Each front wheel of a 3 t rail cart runs in a box between two side plates. Please design the side plate; one drawing should serve all four places.

Measure from the wheel pin's axis, 116 mm above the floor. The pin is 40 mm in diameter. In front, the plate is welded to a beam face 115 mm away. Above and behind, a bent 8 mm cover has its inner faces 146 mm up and 115 mm back, with an inner bend radius of 10 mm. The wheel is 220 mm over its flange. Stay at least 60 mm above the floor.

On the outboard plate, a 6 mm keeper stops the pin from moving. Its two M8 screws sit 31 mm behind the axis, 25 mm above and below it.

One wheel carries up to 22 kN, shared by its two plates. Both pin holes must line up. Yearly need: 240.

Each plate carries 11 kN through the pin. In 12 mm mild steel that is 11,000 / (40 × 12) = 23 MPa of bearing pressure, and 12 mm is deep enough to tap M8 for the keeper.

The outline is a 230 × 192 mm rectangle that meets the beam in front and the cover behind and above. Its lower edge is 46 mm below the axis, 70 above the floor, which leaves 26 mm of steel under the bore. The upper rear corner has an 11 mm radius, 1 mm more than the cover's bend, so the plate seats on the flats and not in the bend.

The outline is laser-cut and the keeper holes are tapped. The 40 mm bore waits until the box is welded, since welding would pull two finished bores out of line. Both plates are then bored in line. All four plates have the keeper holes, though only the outboard ones use them, so there is one part to stock.

CAD program (CadQuery, mm):

```python
"""Wheel cheek. About the wheel's pin."""

import cadquery as cq

RAIL = (60, 16)
WHEEL_D = 200
AXLE_Z = RAIL[1] + WHEEL_D / 2
IDLER_X = 175
BEARING_6208 = (40, 80, 18)
FRAME_Z0 = 70
OUTER_WEB_X = 60
BOX_TOP = 270
BOX_END = 298
CHEEK_T = 12
LID_T = 8
LID_R = 10
PIN_HOLE = BEARING_6208[0]
KEEPER_SCREWS = [(31, -25), (31, 25)]
KEEPER_THREAD = 8  # a tapped hole has the thread's major diameter

cheek = (
    cq.Workplane("XY", origin=(OUTER_WEB_X - IDLER_X, FRAME_Z0 - AXLE_Z, 0))
    .box(BOX_END - LID_T - OUTER_WEB_X, BOX_TOP - LID_T - FRAME_Z0, CHEEK_T, centered=False)
    .edges("|Z and >X and >Y")
    .fillet(LID_R + 1)
)
cheek = (
    cheek.faces(">Z")
    .workplane(origin=(0, 0, 0))
    .pushPoints(KEEPER_SCREWS)
    .hole(KEEPER_THREAD)
)
# the two cheeks of a welded box are bored in line, before it goes into the chassis
cheek = cheek.faces(">Z").workplane(origin=(0, 0, 0)).hole(PIN_HOLE)

result = cheek
```
